An index finger works this button on the front edge of a toy's remote, by feel alone. Measure along the switch's plunger, with zero at the housing's outer face and outward positive. The plunger is 2.5 mm across, ends at +0.4 mm and moves 0.25 mm inward; the switch's case begins at -5.9 mm. The opening reaches 3 mm below and 2.95 mm above the plunger's axis. It is 16.5 mm wide at its lower edge and 15.9 mm at its upper edge. The housing's face curves away to either side, by 1.2 to 1.5 mm at 8 mm from the middle, and its wall is 1.5 mm thick. The button is pushed onto the plunger while the housing is open; the housing's upper half, which has the opening in its lower edge, then comes down over it. The button must not come out through the opening. Each remote has two: 400,000 a year.

Since the housing curves, a flat button would stand out at its ends. The front is therefore bowed to a 26 mm radius. It stands 2 mm proud at the middle, and three rounded ribs across it, 0.3 mm high, tell the finger where it is.

The body is 15.5 x 5.2 mm, which fits the opening even at its narrow upper edge. At the back a lug 3 mm high sticks out 1 mm at each end. The lugs are wider than the opening and catch behind the wall.

The back lies at -5.3 mm, 0.6 mm in front of the switch's case, so the 0.25 mm stroke is free. A bore 5.7 mm deep grips the plunger with 0.05 mm of tightness, and a block round it, 4.4 mm wide at the front and 4.2 mm at the back, keeps it stiff. The rest is hollowed from the back.

It is an ABS injection moulding, parted and gated at the open back, which stays hidden.

The model, in build123d:

```python
"""Shoulder button. A bowed cap with three grip ribs; z = 0 is its open back."""

import math
from build123d import *

SHOULDER_L = 15.5
SHOULDER_H = 5.2
SHOULDER_OUT = 2.3
SHOULDER_IN = 5.3
FLANGE_T = 1.05
LUG_OUT = 1
LUG_W = 3
STEM_TIGHT = 0.05
SIDE_STEM_D, SHOULDER_STEM_IN = (2.5, 2.5), 5.7  # tactile switch 4.5 x 4.5


def outline(points):
    """A polygon through points (x, y) or (x, y, corner radius)."""
    at, corners = [Vector(p[:2]) for p in points], []
    for k, (_, _, *radius) in enumerate(points):
        back, ahead = (at[k - 1] - at[k]).normalized(), (at[(k + 1) % len(at)] - at[k]).normalized()
        r, half = sum(radius), math.radians(back.get_angle(ahead)) / 2
        reach, depth = r / math.tan(half), r / math.sin(half) - r
        corners.append([at[k] + back * reach, at[k] + (back + ahead).normalized() * depth, at[k] + ahead * reach] if r else [at[k]])
    with BuildSketch() as sketch:
        with BuildLine():
            for before, corner in zip(corners[-1:] + corners, corners):
                Line(before[-1], corner[0])
                if len(corner) == 3:
                    ThreePointArc(*corner)
        make_face()
    return sketch.face()


def rectangle(x0, x1, y0, y1, r=0):
    return outline([(x0, y0, r), (x1, y0, r), (x1, y1, r), (x0, y1, r)])


def prism(face, z0, z1, draft=0):
    """A plan drawn from z0 to z1; with draft it narrows toward z1."""
    face = face if (face.normal_at().Z > 0) == (z1 > z0) else -face
    with BuildPart() as part:
        extrude(Pos(Z=z0) * face, abs(z1 - z0), taper=draft)
    return part.part


def turned(points, arc=360):
    """A section of points (r, z) or (r, z, corner radius), revolved about z."""
    with BuildPart() as part:
        revolve(Plane.XZ * outline(points), Axis.Z, arc)
    return part.part


def stem_seat(stem_d, stem_l, depth):
    """A cap's bore, tight on the last depth of a plunger of diameters (root, tip) and that length."""
    root, tip = stem_d
    r = lambda z: (tip + (root - tip) * (depth - z) / stem_l - STEM_TIGHT) / 2
    return turned([(0, 0), (r(0) + 0.2, 0), (r(0.3), 0.3), (r(depth), depth), (0, depth)])


SIDE_CASE = (4.5, 4.5, 3)  # tactile switch 4.5 x 4.5
SIDE_BACK = SHOULDER_IN + 0.6 + SIDE_CASE[2]  # from the housing's outer face to the back of the switch's case
SIDE_STEM_TOP = SIDE_BACK - SHOULDER_IN + SHOULDER_STEM_IN

height, half = SHOULDER_IN + SHOULDER_OUT, SHOULDER_L / 2
bow = lambda drop: Plane.XZ * Pos(0, height - drop - 26) * Face(Wire.make_circle(26))
with BuildPart() as button:
    add(prism(rectangle(-half, half, -SHOULDER_H / 2, SHOULDER_H / 2, 1.2), 0, height + 1, 1))
    with BuildPart(mode=Mode.INTERSECT):
        extrude(bow(0.3), SHOULDER_H, both=True)
        for x in (-half + 1.6, 0, half - 1.6):
            with Locations(Location((x, 0, height - 0.7 - x * x / 52), (90, 0, 0))):
                Cylinder(0.7, 2 * SHOULDER_H)
    add(prism(rectangle(-half - LUG_OUT, half + LUG_OUT, -LUG_W / 2, LUG_W / 2), 0, FLANGE_T))
    with BuildPart(mode=Mode.SUBTRACT):
        add(prism(rectangle(-half + 1.15, half - 1.15, -SHOULDER_H / 2 + 1.15, SHOULDER_H / 2 - 1.15, 0.4), 0, height - 2.4, 1))
        add(prism(rectangle(-SIDE_STEM_D[1] / 2 - 1, SIDE_STEM_D[1] / 2 + 1, -SHOULDER_H, SHOULDER_H), height, 0, 1), mode=Mode.SUBTRACT)
    add(stem_seat(SIDE_STEM_D, SIDE_STEM_TOP - SIDE_CASE[2], SHOULDER_STEM_IN), mode=Mode.SUBTRACT)

result = button.part
```
